Two bearings carry a pinion shaft inside one housing. A bolt in the shaft's end clamps everything on the shaft against a collar, and the force must pass from one bearing to the other.

- Shaft: 60 mm, with up to 0.02 mm of oversize where the bearings sit.
- The bearings' inner rings are 74 mm across. Their facing sides are 47 mm apart, and the housing's shoulders hold the outer rings at the same distance.
- The housing's bore between them is 102 mm and stands still.
- Clamping force: up to 90 kN.
- The part turns with the shaft at about 52 rpm, in clean air.
- It must slide on by hand.
- Quantity: 120 a year.

This is a plain ring, so I keep it to what one cut from tube gives. The length has to match the housing's shoulders at 47 mm, with square ends. If it were longer or shorter, clamping the shaft would load the bearings sideways against each other.

The bore is 60.2 mm, which slides over the shaft's oversize. The outside is 70 mm, inside the inner rings' 74, so it touches nothing that stands still.

At the ends, where the bearings' own chamfers leave contact from 63 to 70 mm, 731 mm² carry the clamping force: 90,000/731 = 123 MPa. C45 takes that without settling. The sleeve is parted from tube, blackened and oiled.

The model, in CadQuery:

```python
"""Pinion sleeve."""

import cadquery as cq

JOURNAL_D = 60
JOURNAL_W = 34
CARTRIDGE_L = 115
SLEEVE_D, SLEEVE_BORE, SLEEVE_L = 70, JOURNAL_D + 0.2, CARTRIDGE_L - 2 * JOURNAL_W

result = (
    cq.Workplane("XY")
    .circle(SLEEVE_D / 2)
    .circle(SLEEVE_BORE / 2)
    .extrude(SLEEVE_L)
    .edges(cq.selectors.RadiusNthSelector(0))
    .chamfer(0.5)
)
```
